- Needed: one a year, for a robot that tilts a clear backboard.
- Job: a sloping side of the triangular frame behind the board. Its lower end takes the push of a rod.
- Datum: the frame's lower apex, where the inner faces of both side bars would meet, on the face taped to the board.
- Upper end: the top bar's lap lies on the inner face, for a permanent joint. The frame's corner is 398 mm from the apex.
- Lower end: the other side bar's lap, 1.5 mm thick, lies on the inner face from 6 to 26 mm behind the taped face.
- Rod: an M5 ball stud on the outer face, 22 mm from the apex and 14 mm behind the taped face. Its nut clamps the lap too.
- Board: four foam tape pads, 32 x 14 mm.
- Load: 100 N at the ball, square to the board, in short blows.
- It should be light, and safe to touch.

The rod loads one end of a long, light member square to the board. An angle folded from 1.5 mm DC01 gives a web 26 mm deep in that direction and a flange for the tape, with one bend.

The bar is 394 mm long and ends 4.2 mm short of the apex, where the other bar folds round to lie inside it. Both ends are cut square and stay flat, because the neighbours bring the laps.

Four tabs, 20 mm high, carry the pads at 30, 138, 256 and 374 mm from the apex. The first is 8 mm from the stud, so the 100 N enters the board close to where it arrives, at about 0.22 MPa on that pad.

The web has triangular windows to save mass. The last one stops 30 mm from the apex, which leaves about 5 mm of sheet beside the stud's 5.5 mm hole. The cut edges are broken by 0.2 mm for the hands.

CAD program (CadQuery, mm):

```python
"""Left bar. Runs from the apex toward -x."""

import math
import cadquery as cq

SHEET = 1.5  # gauge
BEND = 2 * SHEET  # all sheet is bent to an inside radius of one thickness
CLEAR = {3: 3.4, 4: 4.5, 5: 5.5, 8: 8.2}  # clearance holes; the M8 screws are pivots
TRIANGLE_HALF = 205
TRIANGLE_ANGLE = 31
TRIANGLE_SIDE = TRIANGLE_HALF / math.sin(math.radians(TRIANGLE_ANGLE))
BAR_DEPTH = 26
BAR_LIP = 8
EDGE_BREAK = 0.2  # brushed onto the bars' cut edges
TAB_HEIGHT, TAB_LENGTH, TAB_SLOPE = 20, 40, 12
SIDE_TABS = (30, 138, 256, 374)
WINDOW_PITCH, WINDOW_HALF, WINDOW_R, WINDOW_NEAR, WINDOW_FAR = 57, 27, 2.5, 10.5, 19.5
ANCHOR_DEPTH = 14
APEX_ANCHOR = 22


def sin(a):
    return math.sin(math.radians(a))


def cos(a):
    return math.cos(math.radians(a))


def truss_windows(middle):
    """Five triangular windows and two half ones, about the middle of a bar's web."""
    windows = cq.Workplane("XY", origin=(middle, 0, 0))
    for k in range(-2, 3):
        base, apex = (WINDOW_FAR, WINDOW_NEAR) if k % 2 else (WINDOW_NEAR, WINDOW_FAR)
        x = k * WINDOW_PITCH
        windows = windows.polyline([(x - WINDOW_HALF, -base), (x + WINDOW_HALF, -base), (x, -apex)]).close()
    for side in (-1, 1):
        end, tip = side * (3 * WINDOW_PITCH - WINDOW_R), side * (3 * WINDOW_PITCH - WINDOW_HALF)
        windows = windows.polyline([(tip, -WINDOW_FAR), (end, -WINDOW_FAR), (end, -WINDOW_NEAR)]).close()
    return windows.offset2D(WINDOW_R).extrude(SHEET)


def truss_bar(start, end, tabs, studs):
    """A pierced web on z = 0 with a tabbed flange on y = 0, which is taped to the board."""
    angle = (
        cq.Workplane("YZ", origin=(start, 0, 0))
        .moveTo(-BAR_DEPTH, 0)
        .lineTo(-BEND, 0)
        .tangentArcPoint((0, BEND), relative=False)
        .lineTo(0, TAB_HEIGHT)
        .lineTo(-SHEET, TAB_HEIGHT)
        .lineTo(-SHEET, BEND)
        .tangentArcPoint((-BEND, SHEET), relative=False)
        .lineTo(-BAR_DEPTH, SHEET)
        .close()
        .extrude(end - start)
    )

    # the tabs' silhouette, which runs past both ends of the bar
    half = TAB_LENGTH / 2
    corners = []
    for x in sorted(tabs):
        corners += [
            (x - half - TAB_SLOPE, BAR_LIP),
            (x - half, TAB_HEIGHT),
            (x + half, TAB_HEIGHT),
            (x + half + TAB_SLOPE, BAR_LIP),
        ]
    corners += [(corners[-1][0], -SHEET), (corners[0][0], -SHEET)]
    silhouette = cq.Workplane("XZ").polyline(corners).close().extrude(BAR_DEPTH + SHEET, both=True)

    holes = (
        cq.Workplane("XY")
        .pushPoints([(x, -ANCHOR_DEPTH) for x in studs])
        .circle(CLEAR[5] / 2)
        .extrude(SHEET)
    )
    return angle.intersect(silhouette).cut(truss_windows((start + end) / 2)).cut(holes)


def break_edges(bar, size):
    """Chamfers both rims of each cut face."""
    def crosses_sheet(edge):
        return math.isclose(edge.Length(), SHEET, abs_tol=0.001)

    return (
        bar.faces()
        .filter(lambda face: any(map(crosses_sheet, face.Edges())))
        .edges()
        .filter(lambda edge: not crosses_sheet(edge))
        .chamfer(size)
    )


APEX_GAP = (SHEET * cos(2 * TRIANGLE_ANGLE) + BEND) / sin(2 * TRIANGLE_ANGLE)  # from the apex to the right bar's fold

bar = truss_bar(-TRIANGLE_SIDE, -APEX_GAP, [-x for x in SIDE_TABS], (-APEX_ANCHOR,))
result = break_edges(bar, EDGE_BREAK)
```
